A Hall sensor measures a pump's stroke from a 7 x 3 mm disc magnet, which needs a holder on the end of a moving 6 mm stem with an M3 thread 5 mm deep. Taking the stem's end at mid-stroke as zero, the sensor's chip lies 3.6 mm beyond it and 7.3 mm from the axis, and the holder runs in a dry, gas-filled bore of 11 mm that ends at 8.4 mm. The stem moves 2.7 mm toward that end and 2.6 mm back, where the holder has to stop against the face of a 6 x 8 mm bush under 1.4 N of spring force; 800 a year are needed.

The sensor reads best if the magnet passes it evenly on both sides, so the magnet's middle belongs level with the chip. A head 5 mm long with a 3 mm deep seat in its end puts it at 5 - 1.5 = 3.5 mm, within 0.1 mm of the chip. At the far end of the stroke 8.4 - 5 - 2.7 = 0.7 mm remain free.

The head is a hexagon of 9 mm across flats. It covers the bush's 8 mm face, on which it stops, and gives a spanner its grip. Over the corners it measures 10.4 mm, which leaves 0.3 mm a side in the bore. The magnet's seat is 7.1 mm wide, with 0.95 mm of wall at the flats.

I turn the piece from hexagon bar, so the flats need no milling. Stainless steel 303 is hardly magnetic and leaves the field to the sensor. The M3 stud is 4 mm long, with a 2.3 mm neck at its root so that the head seats flat on the stem.

The part in FreeCAD (millimetres):

```python
"""Magnet carrier. Its hexagon head meets the bush at the end of the stroke"""

import math

import FreeCAD as App
import Part
from FreeCAD import Vector

SMALL_STUD = 4  # the magnet carrier's M3 stud
SMALL_NECK, SMALL_RELIEF = 2.3, 1
CARRIER_FLATS = 9
CARRIER_T = 5
MAGNET_SEAT = 7.1
MAGNET_T = 3


def hexagon(across_flats, z=0):
    radius = across_flats / 2 / math.cos(math.pi / 6)
    corners = [Vector(radius * math.cos(i * math.pi / 3), radius * math.sin(i * math.pi / 3), z)
               for i in range(6)]
    return Part.Face(Part.makePolygon(corners + corners[:1]))


def small_stud(root):
    """An M3 stud, from its relief down to its tip."""
    core, relief, length = SMALL_NECK / 2, SMALL_RELIEF, SMALL_STUD
    chamfer = 1.5 - core
    neck = Part.makeCylinder(core, relief, Vector(0, 0, root - relief))
    thread = Part.makeCylinder(1.5, length - chamfer - relief, Vector(0, 0, root - length + chamfer))
    tip = Part.makeCone(core, 1.5, chamfer, Vector(0, 0, root - length))
    return neck.multiFuse([thread, tip])


head = hexagon(CARRIER_FLATS).extrude(Vector(0, 0, CARRIER_T))
part = head.fuse(small_stud(0))
part = part.cut(Part.makeCylinder(MAGNET_SEAT / 2, MAGNET_T, Vector(0, 0, CARRIER_T - MAGNET_T)))

result = part.removeSplitter()
Part.show(result)
```
